The rear closure of an underwater vehicle's hull must seal 50 m of sea water, cool a power converter and take the tether's pull. The hull is 100 mm in diameter outside. Its seat is 94.6 mm in diameter and ends 20 deep, behind a 96.2 mouth. A 2 mm locking cord lies 4.8 mm inside the hull's end face, and a 2 mm key underneath, in a notch 2.2 wide and 2.8 deep from that face, sets the angle. Inside, on a flat 1 mm outboard of that face, sit a 58 x 37 mm converter, centred, with M3 screws on 47.2 x 26.2 and about 20 W to shed, and a tray with two M3 screws 7 mm either side of centre and 28.5 below. A 7/16-20 UNF vent plug with an 11.2 x 1.8 O-ring must be reachable from outside. A 6 mm shackle on the axis pulls 900 N aft, aft and upward, or sideways. The yearly need is 60.

Heat and load both ask for metal, so the cap is 6061-T6, turned, milled outside and anodised. The converter lies straight on the floor, with water on the other side.

The floor is 4 mm thick. Over its 40.5 mm radius, 0.5 MPa gives between 38 and 63 MPa, depending on how firmly the rim holds it. Blind M3 holes 6.5 deep would break through, so three outside ribs stand 5.5 proud where the screws are. The middle one also gives the vent, 25 mm above centre, 8 mm of thread.

The tow eye is 8 thick and 20 high, with a 6.5 mm hole. The shackle swings up and down on its pin but not sideways, so a sideways pull acts at its bow, about 24 mm beyond the hole and 31.5 mm out from the root. There 900 N gives about 140 MPa at the root, and 6061-T6 yields at 240.

The spigot has two grooves for 88 x 2 O-rings, squeezed to 1.6, and a third for the cord. Cut edges are broken by 0.3, away from the seals. The rim of the tow eye is still drawn unbroken, and must be broken by 0.3 too before the cap is made.

The model, in CadQuery:

```python
"""Stern cap. y = 0 is the hull's end face and y runs into the hull, so AFT here points to the bow and PORT to starboard; z is up."""

from math import radians, sqrt, tan
import cadquery as cq

EDGE_BREAK = 0.3  # on cut edges that a hand or a lead meets
PORT_D = 11.11
PORT_RECESS_R = 7.8
PORT_RECESS = 1.4
PORT_SINK_D = 11.5
SEAT_R = 47.3
SPIGOT_PLAY = 0.04
SPIGOT_L = 18
LAND_R = 47.8
LAND_L = 6.9
SPIGOT_BORE_R = 44
LEDGE_Y = 4
HULL_RING_YS = (10.7, 14.7)
HULL_RING_W = 2.7
HULL_RING_GLAND = 1.6
CORD_R = 47.7
CORD_D = 2
CORD_Y = 4.8
KEY_Y = 1.5
KEY_D = 2
STERN_R, STERN_T, STERN_CHAMFER = 49.5, 5, 1.5
STERN_FLOOR, STERN_LEDGE_R, STERN_RIB_Y, STERN_RIB, STERN_RIB_R, SIDE_RIB_W = -1, 40.5, -10.5, (22, 70), 6, 8  # three ribs take the vent and the blind holes
VENT_Z = 25  # above the converter
TOW_EYE_Y, TOW_EYE_R, TOW_EYE_T, TOW_HOLE_D = -18, 10, 8, 6.5  # for the 6 mm shackle of the tether's strain relief, on the hull's axis
STERN_SCREW_X = 7
STERN_SCREW_Z = -28.5
CONVERTER_HOLES = (47.2, 26.2)

UP = (0, 0, 1)
AFT = (0, 1, 0)
FORE = (0, -1, 0)
PORT = (1, 0, 0)
SIDES = (1, -1)


def turned(points):
    """A solid of revolution about the hull's axis from (r, y) points."""
    return cq.Workplane("XY").polyline(points).close().revolve(360, (0, 0, 0), AFT)


def groove(y0, y1, r, land):
    """A groove from y0 to y1 with its floor at r, in a face of radius land."""
    mouth = land + 0.3
    return turned([(r, y0), (mouth, y0), (mouth, y1), (r, y1)])


def ring_grooves(ys, width, floor):
    return [(y - width / 2, y + width / 2, floor) for y in ys]


def cord_groove(y, d, floor_side, r):
    """Half of the room for a locking cord that lies at radius r."""
    return (y - d / 2 - 0.1, y + d / 2 + 0.1, r + floor_side * (d / 2 + 0.05))


def bore(start, way, d, depth):
    """A hole's room, with the cone of a 140 degree drill."""
    tip = d / 2 * tan(radians(20))
    drill = (
        cq.Workplane("XZ")
        .polyline([(0, 0), (d / 2, 0), (d / 2, depth), (0, depth + tip)])
        .close()
        .revolve(360, (0, 0, 0), (0, 1, 0))
    )
    return drill.val().moved(cq.Plane(origin=start, normal=way).location)


SPIGOT_R = SEAT_R - SPIGOT_PLAY
HULL_SPIGOT = [(LAND_R, 0), (LAND_R, LAND_L), (SPIGOT_R, LAND_L + 1), (SPIGOT_R, SPIGOT_L - 1.2), (SPIGOT_R - 0.5, SPIGOT_L)]
HULL_SPIGOT_BORE = [(SPIGOT_BORE_R, LEDGE_Y), (SPIGOT_BORE_R, SPIGOT_L - 0.5), (SPIGOT_BORE_R + 0.5, SPIGOT_L)]
HULL_SPIGOT_GROOVES = [cord_groove(CORD_Y, CORD_D, -1, CORD_R)] + ring_grooves(HULL_RING_YS, HULL_RING_W, SEAT_R - HULL_RING_GLAND)
KEY_HOLE_D = KEY_D - 0.02
KEY_HOLE_DEPTH = 5
STERN_SCREW_DEPTH = 6.5
STERN_OUTSIDE = [
    (STERN_R - STERN_CHAMFER, -STERN_T),
    (STERN_R, STERN_CHAMFER - STERN_T),
    (STERN_R, -EDGE_BREAK),
    (STERN_R - EDGE_BREAK, 0),
] + HULL_SPIGOT
STERN_HOLLOW = [
    (STERN_LEDGE_R, STERN_FLOOR),
    (STERN_LEDGE_R, LEDGE_Y - EDGE_BREAK),
    (STERN_LEDGE_R + EDGE_BREAK, LEDGE_Y),
] + HULL_SPIGOT_BORE
CONVERTER_SCREWS = [(sx * CONVERTER_HOLES[0] / 2, sz * CONVERTER_HOLES[1] / 2) for sx in SIDES for sz in SIDES]
STERN_TRAY_SCREWS = [(side * STERN_SCREW_X, STERN_SCREW_Z) for side in SIDES]

tow_eye = (
    cq.Workplane("XY")
    .moveTo(0, TOW_EYE_Y - TOW_EYE_R)
    .threePointArc((TOW_EYE_R / sqrt(2), TOW_EYE_Y - TOW_EYE_R / sqrt(2)), (TOW_EYE_R, TOW_EYE_Y))
    .lineTo(TOW_EYE_R, STERN_RIB_Y)
    .lineTo(0, STERN_RIB_Y)
    .close()
    .revolve(360, (0, 0, 0), AFT)
    .intersect(cq.Workplane("XY").box(TOW_EYE_T, STERN_R, STERN_R).translate((0, TOW_EYE_Y, 0)))
    .cut(cq.Workplane("YZ", origin=(0, TOW_EYE_Y, 0)).circle(TOW_HOLE_D / 2).extrude(TOW_EYE_T, both=True))
    .faces("|X")
    .edges(cq.selectors.RadiusNthSelector(0))
    .chamfer(EDGE_BREAK)
)

middle_rib = (
    cq.Workplane("XZ", origin=(0, -STERN_T, 0))
    .rect(*STERN_RIB)
    .extrude(-STERN_T - STERN_RIB_Y)
    .edges("|Y")
    .fillet(STERN_RIB_R)
    .faces("<Y")
    .edges()
    .chamfer(EDGE_BREAK)
)
side_rib = (
    cq.Workplane("XZ", origin=(0, -STERN_T, 0))
    .slot2D(CONVERTER_HOLES[1] + SIDE_RIB_W, SIDE_RIB_W, 90)
    .extrude(-STERN_T - STERN_RIB_Y)
    .faces("<Y")
    .edges()
    .chamfer(EDGE_BREAK)
)

cap = turned([(0, -STERN_T)] + STERN_OUTSIDE + STERN_HOLLOW[::-1] + [(0, STERN_FLOOR)])
cap = cap.union(middle_rib)
for side in SIDES:
    cap = cap.union(side_rib.translate((side * CONVERTER_HOLES[0] / 2, 0, 0)))
cap = cap.union(tow_eye)

# the threaded vent port with its O-ring recess and countersink
vent = cq.Workplane(cq.Plane(origin=(0, STERN_RIB_Y, VENT_Z), xDir=PORT, normal=FORE))
cap = cap.copyWorkplane(vent).circle(PORT_RECESS_R).cutBlind(-PORT_RECESS)
cap = cap.copyWorkplane(vent.workplane(offset=-PORT_RECESS)).cskHole(PORT_D, PORT_SINK_D, 90)

for each in HULL_SPIGOT_GROOVES:
    cap = cap.cut(groove(*each, LAND_R))
cap = cap.cut(cq.Workplane(obj=bore((0, KEY_Y, -LAND_R), UP, KEY_HOLE_D, KEY_HOLE_DEPTH)))
for x, z in CONVERTER_SCREWS + STERN_TRAY_SCREWS:
    cap = cap.cut(cq.Workplane(obj=bore((x, STERN_FLOOR, z), FORE, 3, STERN_SCREW_DEPTH)))

result = cap
```
